- A removable strip in the front or rear of an outdoor high-voltage enclosure. A crew lifts it out by hand, after removing the panel above.
- Datum: outer face, mid-length, top of the ledge below.
- The ledge below has two slots, 81 x 6.2 mm, centred at ±700 mm and 31 mm behind the face. Under it, at +700 mm, an earthing spring touches this panel; its M4 screw ends 2.4 mm above the ledge, 17 mm behind the face.
- The panel above is locked down, rests 315 mm up and weighs 27 kg. Its two tongues, 80 mm wide and 3 mm thick, hang down at ±700 mm, 31 to 34 mm behind the face, from a bend of 3 mm inner radius.
- An equal spring is screwed under the upper seat, at the same place.
- Corner posts stand 1954 mm apart.
- IP23: no finger may enter.
- 160 a year.

The panel must come out without tools, yet stay put while the one above is in place. Two tongues folded down from its foot do this: they reach 30 mm into the ledge below, so it has to rise before it can tilt or pull away, and the upper panel blocks that rise.

It is 3 mm S235, laser-cut, folded on all four sides and powder-coated, except where the earthing springs touch it. It weighs about 0.77 m² x 23.6 kg/m² ≈ 18 kg.

- **Length 1948 mm:** this leaves 3 mm at each post, far too narrow for a finger, and the 40 mm end flanges make that gap deep.
- **Top ledge, 42 mm deep:** it carries the upper panel. Its slots are 6.2 mm wide because a tongue needs 3 mm for the sheet and 3 mm for the bend's inner radius.
- **Tongue corners:** 8 mm chamfers find the slots.
- **Holes:** a 7 mm hole in the foot clears the screw end below, and an M4 thread in the ledge takes the earthing spring.

The model, in build123d:

```python
"""Middle panel."""

from build123d import *

X, Y, Z = Vector(1, 0, 0), Vector(0, 1, 0), Vector(0, 0, 1)
CUT = Mode.SUBTRACT
INWARD = Location(Plane((0, 0, 0), x_dir=-X, z_dir=Y))  # stands a pan up, flanges toward +y
LENGTH = 2030
SHEET = 3
BEND = 2 * SHEET  # outer radius of a fold
POST_W = 38
SEAM_LOW = 360
SEAM_HIGH = 675
OPENING = LENGTH - 2 * POST_W
PANEL_W = OPENING - 6
LEDGE = 42
PANEL_FOOT = 28
PANEL_END = 40
TONGUE_X = 700
TONGUE_W = 80
TONGUE_H = 30
WIPER_SCREW_D = 17


def outline(points):
    """A face through corners (u, v) or (u, v, radius)."""
    face = Face(Wire.make_polygon([p[:2] for p in points]))
    for radius in sorted({p[2] for p in points if len(p) > 2}):
        spots = [Vector(p[:2]) for p in points if p[2:] == (radius,)]
        face = face.fillet_2d(radius, [v for v in face.vertices() if any((Vector(v) - s).length < 1e-3 for s in spots)])
    return face if face.normal_at().Z > 0 else -face


def beside(line, gap):
    """The line that runs gap to the left of this one."""
    points = [Vector(p) for p in line]
    normals = [Z.cross(b - a).normalized() for a, b in zip(points, points[1:])]
    moved = [p + (m + n) * (gap / (1 + m.dot(n))) for p, m, n in zip(points, normals[:1] + normals, normals + normals[-1:])]
    return [(p.X, p.Y) for p in moved]


def folded(line, thick=SHEET, radius=None):
    """The section of a sheet that lies to the left of the line, its folds rounded to one thickness inside."""
    inner = radius or thick
    left = [(Vector(b) - Vector(a)).cross(Vector(c) - Vector(b)).Z > 0 for a, b, c in zip(line, line[1:], line[2:])]
    other = beside(line, thick)
    near = [line[0], *((*p, inner + thick * turn) for p, turn in zip(line[1:], left)), line[-1]]
    far = [other[0], *((*p, inner + thick * (not turn)) for p, turn in zip(other[1:], left)), other[-1]]
    return outline(near + far[::-1])


def pan(length, width, ends, low, high, thick=SHEET):
    """A sheet on z = 0 with four flanges folded up: ends at +-x, low at -y, high at +y.
    They meet edge to edge over a relief; where rain reaches them, the corners are welded shut and dressed"""
    bend, gap = 2 * thick, thick + 0.2
    with BuildPart() as sheet:
        for plane, span, run, first, second in ((Plane.XZ, length / 2, width / 2, ends, ends), (Plane.YZ, width / 2, length / 2, low, high)):
            with BuildSketch(plane):
                add(folded([(-span, first), (-span, 0), (span, 0), (span, second)], thick))
            extrude(amount=run - bend, both=True)
            with BuildSketch(plane):
                for side, height in ((-1, first), (1, second)):
                    with Locations((side * (span - thick / 2), (height + bend) / 2)):
                        Rectangle(thick, height - bend)
            extrude(amount=run - gap, both=True)
    return sheet.part


def ledge_holes():
    """Slots for the tongues of the panel above, and the tapped hole of the earthing spring"""
    with BuildSketch() as holes:
        with Locations(*((s * TONGUE_X, PANEL_FOOT + BEND / 2) for s in (-1, 1))):
            Rectangle(TONGUE_W + 1, BEND + 0.2)
        with Locations((TONGUE_X, WIPER_SCREW_D)):
            Circle(2)
    return holes.sketch


def tongue():
    """Folded down from a panel's foot"""
    with BuildPart() as lip:
        with BuildSketch(Plane.YZ):
            add(folded([(PANEL_FOOT + BEND, -TONGUE_H), (PANEL_FOOT + BEND, SHEET), (2 * BEND, SHEET)]))
        extrude(amount=TONGUE_W / 2, both=True)
        chamfer(lip.edges().filter_by(Axis.Y).group_by(Axis.Z)[0], 8)
    return lip.part


def with_tongues(sheet):
    """The hole in the foot clears the earthing spring's screw."""
    with BuildPart() as panel:
        add(sheet)
        with Locations((-TONGUE_X, 0), (TONGUE_X, 0)):
            add(tongue())
        with Locations((TONGUE_X, WIPER_SCREW_D)):
            Cylinder(3.5, BEND, mode=CUT)
    return panel.part


height = SEAM_HIGH - SEAM_LOW
with BuildPart() as panel:
    add(Pos(0, 0, height / 2) * INWARD * pan(PANEL_W, height, PANEL_END, PANEL_FOOT, LEDGE))
    with BuildSketch(Plane.XY.offset(height)):
        add(ledge_holes())
    extrude(amount=-SHEET, mode=CUT)

result = with_tongues(panel.part)
```
